- One of four legs of a walnut desk, which the buyer fits with one hand tool.
- Datum: the leg's vertical axis, at the top's underside, 732 mm above the floor. A pad, 32 mm across and 2 mm thick, goes under the foot.
- Two aprons meet the leg at right angles, their ends 60 mm from the axis. They are 75 mm high and 30 mm thick; their inner faces line up with the axis. The lower outer edge has a 30 mm round, which should run on into the leg.
- Inside the corner, a block faces the leg at 45 degrees, 44.4 mm from the axis. Two M8 bolts, 28 and 59 mm down, reach 20 mm past its face and pull 2.5 kN each.
- Load: 300 N down, and 75 N sideways at the floor.
- 4,000 a year; heated rooms.

Two square shoulders rest on the apron ends and set the leg upright. Between them lies a diagonal flat, 42.4 mm from the axis. That leaves 2 mm to the block, so the bolts press the shoulders home: 2 × 2.5 / √2 = 3.5 kN on each, or 1.7 MPa.

Walnut alone would not hold an M8 thread through repeated fitting. Each bolt gets a steel insert, 13 × 40 mm, in an 11 mm hole, across the grain.

The shaft is 60 mm thick under the head and tapers to 37 mm. The side load bends it with 75 × 627 = 47 Nm, only about 2 MPa. The foot's 2 mm rounding leaves a 33 mm flat for the pad. A 30 mm cove carries the aprons' round into the shaft.

The leg is solid, with the grain lengthwise. Shaft and inner cove are turned; shoulders, outer corner and the outer sides of the cove are routed. About seven tenths of the blank is lost, which is the price of a head without glue lines.

The model, in CadQuery:

```python
"""Leg. The apron's section sweeps round each cove into the round of the leg; inside, the cove is turned.

The origin is on the leg's axis at the foot's underside, 730 mm below the brief's datum; z points up.
"""

from math import sqrt
import cadquery as cq

height = 750
ease = 1.5
top_t = 18
under = height - top_t
apron_h = 75
apron_t = 30
leg_r, foot_r, foot_round, cove_r = apron_t, 18.5, 2, 30
pad_t = 2
leg_l = under - pad_t
neck_z = leg_l - apron_h - cove_r
shoulder = leg_r + cove_r  # from the leg's axis to the seam
head_flat = shoulder / sqrt(2)  # diagonal face for the inserts
bolt_zs = (-28, -59)
insert_hole_d = 11
insert_hole = 41
insert_lead_d = 14

head_plane = cq.Plane(
    origin=(head_flat / sqrt(2), head_flat / sqrt(2), leg_l),
    xDir=(-1, 1, 0),
    normal=(1, 1, 0),
)


def apron_section(high):
    """Inner face on x = 0, lower edge on y = 0."""
    return (
        cq.Sketch()
        .segment((0, 0), (0, high))
        .segment((-apron_t, high))
        .segment((-apron_t, apron_t))
        .arc((-apron_t / sqrt(2), apron_t - apron_t / sqrt(2)), (0, 0))
        .assemble()
    )


wing = (
    cq.Workplane("YZ", origin=(shoulder, 0, leg_l - apron_h))
    .placeSketch(apron_section(apron_h + cove_r))
    .revolve(90, (0, -cove_r), (-1, -cove_r))
    .intersect(
        cq.Workplane("XY", origin=(0, -shoulder, 0))
        .box(2 * shoulder, 2 * shoulder, leg_l, centered=False)
    )
)

head = (
    cq.Workplane("XZ", origin=(0, 0, neck_z))
    .lineTo(leg_r, 0)
    .threePointArc(
        (shoulder - cove_r / sqrt(2), cove_r / sqrt(2)), (shoulder, cove_r)
    )
    .lineTo(shoulder, leg_l - neck_z)
    .lineTo(0, leg_l - neck_z)
    .close()
    .revolve(90, (0, 0), (0, 1))
    .cut(cq.Workplane(head_plane).rect(4 * shoulder, 4 * shoulder).extrude(shoulder))
)

outer_round = (
    cq.Workplane("XY", origin=(0, 0, neck_z))
    .lineTo(-leg_r, 0)
    .threePointArc((-leg_r / sqrt(2), -leg_r / sqrt(2)), (0, -leg_r))
    .close()
    .extrude(leg_l - neck_z)
)

leg = head.union(wing).union(wing.mirror((1, -1, 0))).union(outer_round)
outer_rim = (
    leg.faces(">Z").edges().filter(lambda e: e.Center().x + e.Center().y < ease)
)
leg = outer_rim.fillet(ease)
leg = leg.union(cq.Workplane(obj=cq.Solid.makeCone(foot_r, leg_r, neck_z)))
leg = leg.faces("<Z").edges().fillet(foot_round)
leg = (
    leg.copyWorkplane(cq.Workplane(head_plane))
    .pushPoints([(0, z) for z in bolt_zs])
    .cskHole(insert_hole_d, insert_lead_d, 90, insert_hole)
)

result = leg
```
